Water for a robot's cannon, 1,200 L/min at 8 bar, passes from a ball valve of 50 mm bore into a pipe of 60.3 mm outside and 55.1 mm inside diameter. This part joins the two. The valve has a female G2 thread, 19 mm deep to its stop, and its face stands 71 mm from the pipe's end, on the same axis. A bought grip coupling, 77 mm long and made for 60.3 mm pipe, is centred 2.5 mm from the pipe's end and must hold the part against the water's thrust. It also takes up a few millimetres of error in length, and any error in turn. Fire water is often dirty or salty, and stands in the line between calls. One goes into each robot, 25 a year.

One end must look like a pipe and the other be a thread, so it is turned in one piece from stainless hollow bar. A welded pipe stub would save little at 25 a year and add a seam under pressure.

The tail is 60.3 mm outside and 45 mm long. The coupling covers 36 mm of it, with 5 mm left between the pipe ends, so 9 mm of bare tail remain for adjustment. Then comes a collar of 66 mm, and a G2 thread 20 mm long with a relief groove behind it. The thread runs 19 mm into the valve, up to the stop, and the collar stays 6 mm off the valve's face. A parallel thread is not tight by itself, so it goes in with thread sealant. A pipe wrench turns the part by its collar, never by the tail, which must stay smooth for the coupling's seal.

The bore narrows from 55.1 to 50 mm over the first 50 mm, so the stream meets no step at pipe or valve. The wall is thinnest at the tail's mouth, 2.6 mm, where 8 bar gives 0.8 x 27.5 / 2.6 = 8.5 MPa. The thrust of 0.8 x 2,856 = 2,285 N is small for the thread.

The part in CadQuery (millimetres):

```python
"""Feed nipple."""

import cadquery as cq

G2_D = 59.6
FEED_D = 60.3
FEED_WALL = 2.6
NIPPLE_L = 85


def g2_end(end, way, length=20):
    """Corners of a male G2 thread with its relief, from the shoulder's side to its end."""
    return [
        (27.8, end - way * (length + 5)),
        (27.8, end - way * length),
        (G2_D / 2, end - way * length),
        (G2_D / 2, end - way * 1.7),
        (G2_D / 2 - 1.7, end),
    ]


def make_feed_nipple():
    """A plain tail for the coupling, and a G2 thread for the valve. z = 0 is the tail's mouth, 5 from the pipe's end, and z points to the valve."""
    tail = NIPPLE_L - 40
    return (
        cq.Workplane("XZ")
        .polyline([
            (FEED_D / 2 - FEED_WALL, 0),
            (FEED_D / 2 - 0.5, 0),
            (FEED_D / 2, 0.5),
            (FEED_D / 2, tail),
            (33, tail + 3),
            (33, NIPPLE_L - 25),
            *g2_end(NIPPLE_L, 1),
            (25 + 0.5, NIPPLE_L),
            (25, NIPPLE_L - 0.5),
            (25, tail + 5),
        ])
        .close()
        .revolve(360, (0, 0, 0), (0, 1, 0))
    )


result = make_feed_nipple()
```
